- Job: uppermost ballast of a free-standing lifting column's base; it also anchors the column and the hoist rings.
- Mass wanted: at least 380 kg.
- Datum: centre of the base, x across, y toward the rear.
- Room: 1,184 x 1,184 mm inside the base walls, 50 mm high between the ballast below and the deck above. Levelling feet at (±545, ±545) need 60 mm of free radius.
- Column: eight M20 bolts at (±128, 400 ± 55) and (±55, 400 ± 128). They reach 32 mm below the deck and pull up to 9 kN each.
- Hoist rings: four, M20, at (±300, ±200), lifting 2,500 kg together.
- Dry, indoors, closed in for life.
- 20 a year.

The piece must be heavy and hold threads, so it is one solid plate of S235, flame-cut, which can also be welded to the ballast below.

It fills the 50 mm height. Across x it is 920 mm wide, which leaves 85 mm to each foot's axis. Along y it takes 1,160 of the 1,184 mm. That gives 0.92 x 1.16 x 0.05 x 7,850 = 419 kg. The corners have a 20 mm radius.

All twelve M20 holes are tapped right through. The column bolts engage over 32 mm, 1.6 diameters, which is ample for 9 kN. With the threads here, the thin deck only needs clearance holes, and the column's pull goes straight into the ballast. Each hoist ring carries about 6 kN when the four share evenly, but a base as stiff as this can hang from two opposite rings. That makes 2,500 x 9.81 / 2 = 12.3 kN each, or 17 kN with the slings 45° from upright, and the rings must be rated for it.

The part in CadQuery (millimetres):

```python
"""Top slab."""

import cadquery as cq

SIDES = (-1, 1)


def grid(x, y):
    return [(i * x, j * y) for j in SIDES for i in SIDES]


COLUMN_Y = 400
SLAB_X = 920
SLAB_Y = 1160
SLAB_T = 50
FOOT_BOLTS = grid(128, 55) + grid(55, 128)
LIFTING_POINTS = grid(300, 200)  # M20 for four swivel hoist rings, plugged in use
DECK_HOLES = [(x, y + COLUMN_Y) for x, y in FOOT_BOLTS] + LIFTING_POINTS


def make_ballast_slab():
    return (
        cq.Workplane("XY")
        .rect(SLAB_X, SLAB_Y)
        .extrude(SLAB_T)
        .edges("|Z")
        .fillet(20)
    )


slab = (
    make_ballast_slab()
    .faces(">Z")
    .workplane(origin=(0, 0, SLAB_T))
    .pushPoints(DECK_HOLES)
    .hole(20)
)

result = slab
```
